This part closes the underside of a robot's base, above which a loose loop of wires slides as the robot turns. Heights are from the foot plane, upward; the centre is the waist axis.

- Recess in the base: 298 mm across, its floor at 6 mm. The opening inside it is 278 mm across.
- Eight M4 threads in that floor on a 288 mm circle, the first at 45°. The screws have button heads 2.2 mm high.
- A foam gasket, 1 mm thick when squeezed, lies between recess and part.
- Nothing may stand below the foot plane, because the base is bolted to a flat pedestal.
- It carries a glued-on sliding sheet and less than 2 kg of wires.
- Workshop dust and damp, IP54.
- 600 a year.

The height decides the thickness. Of the 6 mm recess, the gasket takes 1 and the screw heads 2.2, which leaves 2.8 mm. A 2 mm sheet keeps the heads 0.8 mm above the pedestal; a 3 mm sheet would push them 0.2 mm below the foot plane.

The wires weigh little, so mild steel is strong enough, and it stays flat enough between screws 110 mm apart to press the foam. It is a plain disc, laser-cut with its eight holes in one go, then zinc-plated against damp. The diameter is 297 mm, which leaves 0.5 mm all round in the recess. The holes are 4.5 mm for M4.

CAD program (CadQuery, mm):

```python
"""Bottom cover. z = 0 is its upper face, which lies 5 mm above the foot plane; z points down."""

import cadquery as cq

cover = (
    cq.Workplane("XY")
    .circle(297 / 2)
    .extrude(2)
    .faces(">Z")
    .workplane(origin=(0, 0, 0))
    .polarArray(288 / 2, 45, 360, 8)
    .hole(4.5)
)

result = cover
```
